Design the hinge pin of a motor-driven prosthetic thumb. It goes in from one side as one of the last steps and must come out again for repair, with small hand tools.

From the middle outward, on each side: a bronze bush of 3 mm bore in the fixed block, from 3.6 to 5.5 mm; the thumb's metal fork with a reamed 3 mm hole, from 5.6 to 7.5 mm; the thumb's printed shell with a 3.1 mm hole, from 7.75 to 8.8 mm; then an open pocket, 5.1 mm across. An M2 × 4.5 screw with a low head, 4 mm across, is in stock.

20 N at the thumb's pad, 60 mm from the hinge, can come from the front or from the side. The thumb flexes by 55 degrees. Sweat and splashes reach the pin. 200 a year.

Fitting last and coming out again rule out a press fit. The pin slides through everything with a head at one end, and a screw closes the other.

The shank is 2.96 mm across, 0.04 mm under the bushes. It is 17.6 mm long, the nominal distance between the floors of the two pockets. If the shell prints a little wider, its thin cheeks bend in toward the fork, 0.25 mm away on each side. The M2 screw therefore still tightens on the pin's own end and doesn't squeeze the thumb on its block. The head is 4.6 mm across and 0.7 mm thick: wider than the shell's hole, and clear of the pocket's wall.

The pin must be held while its screw, set in thread locker, is tightened or undone: it turns freely in every hole, and a plain round head couldn't be gripped, with only 0.25 mm to the pocket's wall. The head therefore has a slot right across, 0.9 mm wide and 0.4 mm deep, for a 0.8 × 4 mm screwdriver, which fits into the pocket. It is milled after the head is faced, and leaves 0.3 mm of the head under it.

A side load is the worst: 20 × 60 / 13.1 = 92 N on each cheek of the fork, 2 mm outside the bush's middle. The tapped hole, with 5.3 mm of thread, reaches past the bush's middle, so the section there is a tube: 184 / 2.02 = 91 MPa.

It is turned from stainless 303, which cuts cleanly at this size, and passivated against sweat. The head is faced in a second chucking.

The model, in CadQuery:

```python
"""Thumb pin."""

import math
import cadquery as cq

PITCH = {1.6: 0.35, 2: 0.4, 2.5: 0.45, 3: 0.5, 4: 0.7}  # ISO 261 coarse threads
RUN = 0.04
PIVOT_D = 3
THUMB_PIN_HALF = 8.8
THUMB_PIN_HEAD = 4.6
THUMB_PIN_SLOT = (0.9, 0.4)  # width and depth, for a 0.8 x 4 mm screwdriver


def turned(profile):
    """Revolves (radius, z) corners about z."""
    return cq.Workplane("XZ").polyline(profile).close().revolve(360, (0, 0), (0, 1))


def tapped_bore(d, depth):
    """A blind tapped hole's cutter, from the origin up along z."""
    r = d / 2
    core, deep = r - PITCH[d] / 2, depth + 2 * PITCH[d]
    return turned([(0, 0), (r, 0), (r, depth), (core, depth), (core, deep),
                   (0, deep + core * math.tan(math.radians(20)))])


THUMB_PIN = [(0, -THUMB_PIN_HALF), (1.3, -THUMB_PIN_HALF), ((PIVOT_D - RUN) / 2, 0.2 - THUMB_PIN_HALF), ((PIVOT_D - RUN) / 2, THUMB_PIN_HALF), (THUMB_PIN_HEAD / 2, THUMB_PIN_HALF),
             (THUMB_PIN_HEAD / 2, THUMB_PIN_HALF + 0.5), (THUMB_PIN_HEAD / 2 - 0.2, THUMB_PIN_HALF + 0.7), (0, THUMB_PIN_HALF + 0.7)]
THUMB_PIN_HOLE = tapped_bore(2, 5.3).translate((0, 0, -THUMB_PIN_HALF))

wide, deep = THUMB_PIN_SLOT
slot = (
    cq.Workplane("XY", origin=(0, 0, THUMB_PIN_HALF + 0.7))  # the head's outer face
    .box(THUMB_PIN_HEAD + 1, wide, 2 * deep)
)

result = turned(THUMB_PIN).cut(THUMB_PIN_HOLE).cut(slot)
```
